This hub sits on a robot motor's shaft and carries two things: a slipping brake star and an encoder ring. Zero is the end face of the shaft's bearing, whose inner ring is 28.8 mm across.

The shaft is 24.98 mm, ends at 13.2 mm, and has two flats 90° apart, 12 mm from its axis, from 9.1 mm outward. The brake stack is a 1.5 mm steel star between two 0.5 mm bronze washers, 40 mm outside and 30.8 mm inside, pressed by a wave spring with 190 N at 1.5 mm height. It must slip at 1.35 N m. The encoder ring is 34.5 mm across and 1.5 mm thick; its back lies at 13.7 mm, and sensor chips start at 15.6 mm.

The washers wear, so service staff must be able to change them without a press. Make it for 15,000 a year.

Everything on this hub is round about one axis, and the stresses are low, so it is turned from free-cutting steel bar.

A 30 mm barrel guides star and washers. The stack bears on a 40 mm flange at 9.1 mm, as wide as the washers. In front, a circlip in a 28.6 mm groove holds the spring at 1.5 mm. Two faces at a mean radius of 17.7 mm then slip at 2 x 190 x 0.0177 x 0.2 = 1.35 N m, for a friction of 0.2.

The hub's nose is turned down to 28.8 mm, so it touches only the bearing's inner ring. A recess 0.6 mm deep in the back centres the bonded encoder ring; its rim ends at 14.3 mm, 1.3 mm short of the chips.

Two M3 set screws through the flange press on the shaft's flats. At 1.35 N m they hold 1.35/0.012 = 113 N. With them loose the hub slides off, and the wear parts come off its front.

The model, in FreeCAD:

```python
"""Large brake hub.

z runs outward along the shaft. The bearing's end face, zero in the text above, lies at z = 1.5 here, so all heights are 1.5 more.
"""

import FreeCAD as App
import Part
from FreeCAD import Vector

BOND = 0.05  # taken off a bonded seat

seat, bulkhead = -26, 7
bearing_size, inner_ring = (25, 37, 7), 28.8
stack, winding = 20, 5
plate = 4
hub, hub_flange = 30, 40
clip, magnet = (1.5, 28.6, 3.5, 5, 4.2), (19.5, 34.5)

floor = seat + bulkhead
stack_z = floor + 1 + winding
sleeve_top = stack_z + stack + winding + 3
deck = sleeve_top + plate  # upper face of the rear plate
rear_bearing = sleeve_top - 1.5

HUB_COLLAR, CLIP_TOP, BRAKE_GAP, WASHER, STAR = 3.5, 6.6, 1.5, 0.5, 1.5
STAR_Z = CLIP_TOP + BRAKE_GAP + WASHER
HUB_FLANGE = STAR_Z + STAR + WASHER
BOARD_Z = 18
MAGNET = 1.5
MAGNET_PILOT = 0.6
ENCODER_CHIP = 0.9
ENCODER_GAP = 0.4
MOTOR_RING_Z = BOARD_Z - ENCODER_CHIP - ENCODER_GAP - MAGNET
HUB_SCREWS = (135, 225)
HUB_SCREW_Z = (HUB_FLANGE + MOTOR_RING_Z) / 2


def outline(*points):
    """A face through points (r, z), a half section on XZ."""
    corners = [Vector(r, 0, z) for r, z in points]
    return Part.Face(Part.makePolygon(corners + corners[:1]))


def brake_hub_section():
    bore, nose, groove, pilot = bearing_size[0] / 2, rear_bearing + bearing_size[2] - deck, clip[1] / 2, (magnet[1] + BOND) / 2
    low, high, rim = CLIP_TOP - clip[0], CLIP_TOP + 0.1, MOTOR_RING_Z + MAGNET_PILOT
    return outline(
        (bore, nose + 0.3), (bore + 0.3, nose),  # chamfer
        (inner_ring / 2, nose), (inner_ring / 2, HUB_COLLAR - 1), (hub / 2, HUB_COLLAR),
        (hub / 2, low), (groove, low), (groove, high), (hub / 2, high),
        (hub / 2, HUB_FLANGE), (hub_flange / 2, HUB_FLANGE), (hub_flange / 2, rim),
        (pilot + 0.2, rim), (pilot, rim - 0.2),  # chamfer
        (pilot, MOTOR_RING_Z), (bore, MOTOR_RING_Z))


def hub_screws(d, r, depth):
    """Radial drills that reach depth inward from radius r and stand 1 proud of it."""
    drill = Part.makeCylinder(d / 2, depth + 1, Vector(r - depth, 0, HUB_SCREW_Z), Vector(1, 0, 0))
    return [drill.rotated(Vector(0, 0, 0), Vector(0, 0, 1), a) for a in HUB_SCREWS]


body = brake_hub_section().revolve(Vector(0, 0, 0), Vector(0, 0, 1), 360)
result = body.cut(hub_screws(3, hub_flange / 2, (hub_flange - bearing_size[0]) / 2 + 1))
Part.show(result)
```
